On one 8 mm pin, eight sprung fingers make and break each pole of an indoor 2,000 A air circuit breaker, each carrying 250 A, and 6.25 kA for 1 s in a fault. Measured from the pin's axis with the contacts closed, a 6 x 12 mm silver pad, 2.5 mm thick, sits 35 mm up and meets its partner 11 mm behind; two springs press from the front with 68 N each, 19 and 27.5 mm up; two 6.5 mm braids leave downwards; and an arc runner's upright face, 9.5 mm behind and 53 to 60 mm up, must be touched first and left last. The fingers stand at 7.7 mm pitch with 1.6 mm washers between, tilt 7° as the contacts part, and feel a fault current as a forward push along their whole length; 72,000 a year.

Each finger is a lever that carries 250 A past its own pivot hole. At 72,000 a year a compound die pays, so it is blanked from 6 mm copper and only the 8.1 mm bore is reamed. With a washer it fills the 7.7 mm pitch to within 0.1 mm.

The body is 14 mm deep, enough for both braids side by side. Round the hole it widens to an 18 mm eye, which leaves 9.9 x 6 mm, or 4.2 A/mm². A plain 14 mm strip would leave 5.9 mm and 7.1 A/mm².

The springs give 68 x (19 + 27.5) / 35 = 90 N at the pad. The heel reaches 40 mm below the pin, the pad only 35 mm above, so a fault current's push turns the pad onto its partner.

The arcing tip, 60 mm up, stands 0.6 mm off the runner when closed. As the finger tilts, the tip moves further than the pad and touches before the pads part.

CAD program (CadQuery, mm):

```python
"""Moving contact."""

import cadquery as cq


def seen_from(origin, point):
    return (point[0] - origin[0], point[1] - origin[1])


LOWER_Z = 125
CASE_SPLIT = 214
CAGE_AT = (CASE_SPLIT, LOWER_Z)
FINGER_T = 6
FINGER_PIVOT = (10, 95)
FINGER_FRONT, FINGER_BACK, FINGER_HEEL = -5.5, 8.5, -40  # the heel is longer than the arm of the pad, so a fault current presses the pad on
CONTACT_Z = 255
ARCING_AT = (233.5, 280)
ARCING_GAP = 0.6
PIN_D = 8

pad_z, (tip_y, tip_z) = CONTACT_Z - CAGE_AT[1] - FINGER_PIVOT[1], seen_from(FINGER_PIVOT, seen_from(CAGE_AT, ARCING_AT))

# y, z and corner radius
profile = [
    (FINGER_FRONT, FINGER_HEEL, 0), (FINGER_BACK, FINGER_HEEL, 0), (FINGER_BACK, pad_z + 8, 2), (FINGER_BACK - 2.5, pad_z + 16, 4),
    (tip_y - ARCING_GAP, tip_z - 2.5, 2), (tip_y - ARCING_GAP, tip_z + 1.5, 2),  # arcing tip
    (2, tip_z + 5, 2), (FINGER_FRONT - 3, tip_z + 4, 2), (FINGER_FRONT, pad_z + 10, 8),
]

finger = cq.Workplane("YZ").polyline([(y, z) for y, z, _ in profile]).close().extrude(FINGER_T / 2, both=True)
for y, z, radius in profile:
    if radius:
        finger = finger.edges("|X").edges(cq.selectors.NearestToPointSelector((0, y, z))).fillet(radius)

boss = cq.Workplane("YZ").circle(18 / 2).extrude(FINGER_T / 2, both=True)
pin_hole = cq.Workplane("YZ").circle((PIN_D + 0.1) / 2).extrude(FINGER_T, both=True)

result = finger.union(boss).cut(pin_hole)
```
